- Couples two opposed racks, so that a gripper's jaws move equally.
- Datum: the floor of the blind well it sits in, 24 mm across. A cap closes the well 20.4 mm from the floor.
- Racks: module 1.25, 20 degrees, 12 mm wide, centred 6.7 mm from the floor. Their reference lines lie 10.375 mm either side of the axis, and they move 40 mm in opposite directions.
- Bearing: drawn-cup needle type, 8 × 12 × 12 mm, on a fixed 8 mm pin.
- Grease arrives from a 2.5 mm hole in the cap, 6.3 mm off the axis.
- Worst case: 1,280 N at each mesh, both pushing the same way, so 2,560 N on the bearing.
- Assembly: lowered down the well by a gripping tool, into mesh with both racks.
- 500 a year.

Small teeth under 1,280 N call for a hard surface on a tough core: 16MnCr5, turned, hobbed, case-hardened, then ground in the bearing seat and on both faces.

Sixteen teeth give a 10 mm pitch radius. A profile shift of 0.3 avoids undercut and matches the racks' distance. The tips reach 11.6 mm, inside the 12 mm radius of the well, and 2.8 mm of metal remains between tooth roots and bearing. Backlash is 0.12 mm.

The toothed part is 13 mm wide, so it covers the 12 mm racks with a little float. A 17 mm hub, 7 mm long, fills the rest of the well and gives the assembly tool something to hold. The total of 20 mm leaves 0.2 mm at each face.

The bearing stands on a shoulder 0.5 mm inside the toothed part. The hub's 10 mm bore opens in a funnel that catches the grease and leads it to the needles. The leading tooth ends are chamfered 0.8 mm to find the racks.

CAD program (build123d, mm):

```python
"""Pinion. Z = 0 is the plane where the teeth meet the hub, 13.2 mm from the well's floor; +Z points to that floor."""

from math import acos, cos, pi, radians, sin, tan
from build123d import *

FLAT_POINT = 180
LEAD_IN = 0.3
MODULE, TEETH, SHIFT, PRESSURE_ANGLE, BACKLASH = 1.25, 16, 0.3, 20, 0.12  # bears 0.16 off the centre distance
PITCH_R, TOOTH_PITCH = MODULE * TEETH / 2, pi * MODULE
TIP_R, ROOT_CIRCLE_R = PITCH_R + MODULE * (1 + SHIFT), PITCH_R - MODULE * (1.25 - SHIFT)
PINION_LEAD = 0.8
PINION_W = 13
HUB_D = 17
HUB_L = 7
HUB_BORE_D, HUB_FUNNEL = 10, 1.5  # the funnel takes in the grease
NEEDLE_W = 12
NEEDLE_SEAT_D = 11.98
NEEDLE_Z = (PINION_W - NEEDLE_W) / 2  # the shoulder that it stands on
UP = (0, 0, 1)
DOWN = (0, 0, -1)
HANGING = (Align.CENTER, Align.CENTER, Align.MAX)


def point_length(d, angle):
    """Length of a drill's cone."""
    return d / 2 * tan(radians(90 - angle / 2))


def holes(mouths, along, *steps, point=FLAT_POINT, lead=0.0):
    """Cuts a stepped hole at each mouth. A step is (diameter, depth from the mouth)."""
    first = steps[0][0] / 2
    outline, start = [(0, 0)] + [(first + lead, 0)] * bool(lead), lead
    for d, depth in steps:
        outline += [(d / 2, start), (d / 2, depth)]
        start = depth
    outline.append((0, start + point_length(steps[-1][0], point)))
    with BuildPart(mode=Mode.PRIVATE) as tool:
        with BuildSketch(Plane.XZ):
            Polygon(*outline, align=None)
        revolve(axis=Axis.Z)
    with Locations(*[Plane(mouth, z_dir=along).location for mouth in mouths]):
        add(tool.part, mode=Mode.SUBTRACT)


alpha = radians(PRESSURE_ANGLE)
base_r = PITCH_R * cos(alpha)
at_base = (TOOTH_PITCH / 2 + 2 * SHIFT * MODULE * tan(alpha) - BACKLASH) / (2 * PITCH_R) + tan(alpha) - alpha
radii = [base_r + (TIP_R - base_r) * (k / 5) ** 2 for k in range(6)]

def flank(tooth, side, r):
    roll = acos(min(base_r / r, 1))
    angle = 2 * pi * tooth / TEETH + side * (at_base - tan(roll) + roll)
    return r * cos(angle), r * sin(angle)

with BuildPart() as pinion:
    with BuildSketch():
        with BuildLine():
            for tooth in range(TEETH):
                for side in (-1, 1):
                    Line(flank(tooth, side, ROOT_CIRCLE_R), flank(tooth, side, base_r))
                    Spline(*[flank(tooth, side, r) for r in radii])
                RadiusArc(flank(tooth, -1, TIP_R), flank(tooth, 1, TIP_R), -TIP_R)
                RadiusArc(flank(tooth, 1, ROOT_CIRCLE_R), flank(tooth + 1, -1, ROOT_CIRCLE_R), -ROOT_CIRCLE_R)
        make_face()
    extrude(amount=PINION_W, dir=UP)
    with BuildSketch(Plane.XZ):
        with Locations((TIP_R + PINION_LEAD, PINION_W)):
            RegularPolygon(2 * PINION_LEAD, 4)
    revolve(axis=Axis.Z, mode=Mode.SUBTRACT)
    Cylinder(HUB_D / 2, HUB_L, align=HANGING)
    chamfer(pinion.faces().sort_by(Axis.Z)[0].edges(), LEAD_IN)
    holes([(0, 0, -HUB_L)], UP, (HUB_BORE_D, HUB_L + PINION_W), lead=HUB_FUNNEL)
    holes([(0, 0, PINION_W)], DOWN, (NEEDLE_SEAT_D, PINION_W - NEEDLE_Z), lead=LEAD_IN)

result = pinion.part
```
